Forty steel needles, 2.5 x 9.8 mm, have to be kept apart and parallel in a bearing that turns at up to 3,000 rpm. Design the cage that does it.

Set zero at the rear face of the outer ring's rib, which limits the cage in front. The needles are centred at 6.7 mm on a 51.5 mm circle, between tracks of 48.96 and 54 mm. A washer face limits the cage behind, at 14.6 mm. From 13.38 mm back, a ball cage with a 51.8 mm bore surrounds the space, so anything there must pass inside it.

The needles go in from outside before the set is slid into the bearing, and must not fall out in either direction. The cage carries no bearing load. It runs in oil at up to 100 °C and must not grip the needles as it grows. The yearly need is 10,000 cages, and cost matters.

At 10,000 a year a mould is cheaper than cutting forty windows in each cage. PA6-GF30 also has enough give for the needles to snap in.

The front end ring lies outside the needle circle and the rear ring inside it. Core and cavity can then pass each other to form the windows, without slides. The rear ring, 0.85 mm thick, also fits inside the ball cage.

Windows are 2.7 mm across and 10 mm long. At their tight ends the lips stand 2.25 mm apart outside and 2.2 mm inside, both less than a needle. The draft opens the outer lips to 2.42 mm at the rear, so they hold the needle along its whole length. From 2.4 mm they would open to 2.57 mm, and a needle could tip its rear end out and slip away over the rear ring. From 2.3 mm they would reach 2.47 mm, and a hold of 0.03 mm can be lost in the moulding's tolerance. The cage can grow 0.19 mm in radius before the inner lips touch; heating to 100 °C takes about 0.08 mm.

The length of 14.2 mm leaves 0.2 mm at each end. The round walls have 0.75° of draft and the windows 0.5°. More draft would bring the rear of the bore closer to the inner track. When centred, the cage clears both tracks by at least 0.2 mm.

The model, in CadQuery:

```python
"""Needle cage, heights from its front face, which lies 0.2 mm behind the rib's rear face."""

from math import radians, tan
import cadquery as cq

NEEDLES = 40
NEEDLE_CIRCLE = 51.5
NEEDLE_CAGE_BORE, NEEDLE_CAGE_D, NEEDLE_CAGE_W, CAGE_DRAFT = 49.8, 53.5, 14.2, 0.75
WINDOW_D = 2.7
WINDOW_L = 10
WINDOW_DRAFT = 0.5
END_RING_W = 1.5
INNER_LIP_GAP, OUTER_LIP_GAP = 2.2, 2.25  # a needle snaps in past the outer lips, which stay narrower than it to the rear
BAR_L = 12.5  # the bars end short of the ball cage; the rear ring passes inside it


def row(circle, count):
    """Places of one row of rolling elements, each with its X axis outward."""
    return cq.Workplane("XY").polarArray(circle / 2, 180 / count, 360, count)


def drafted(d, length):
    """A round of the needle cage, narrowing from its front face."""
    return cq.Workplane(obj=cq.Solid.makeCone(d / 2, d / 2 - length * tan(radians(CAGE_DRAFT)), length))


def needle_windows(tight_end, way):
    """Half of each window, drafted from its closed end that way; the bars wrap the needle and end in lips."""
    length, r = WINDOW_L + END_RING_W, WINDOW_D / 2
    lips = (
        cq.Workplane("XY")
        .rect(WINDOW_D, OUTER_LIP_GAP if way > 0 else INNER_LIP_GAP)
        .extrude(length, taper=-WINDOW_DRAFT)
    )
    window = (
        cq.Workplane(obj=cq.Solid.makeCone(r, r + length * tan(radians(WINDOW_DRAFT)), length))
        .union(lips)
        .rotate((0, 0, 0), (1, 0, 0), 90 - 90 * way)
        .translate((0, 0, tight_end))
        .val()
    )
    return row(NEEDLE_CIRCLE, NEEDLES).eachpoint(lambda place: window.moved(place))


# The front ring lies outside the pitch circle and the rear ring inside it, so both mould halves draw along the axis
pitch = drafted(NEEDLE_CIRCLE, NEEDLE_CAGE_W)
outer_half = drafted(NEEDLE_CAGE_D, BAR_L).cut(pitch).cut(needle_windows(END_RING_W, 1))
inner_half = pitch.cut(needle_windows(END_RING_W + WINDOW_L, -1))
cage = outer_half.union(inner_half).cut(drafted(NEEDLE_CAGE_BORE, NEEDLE_CAGE_W))

result = cage
```
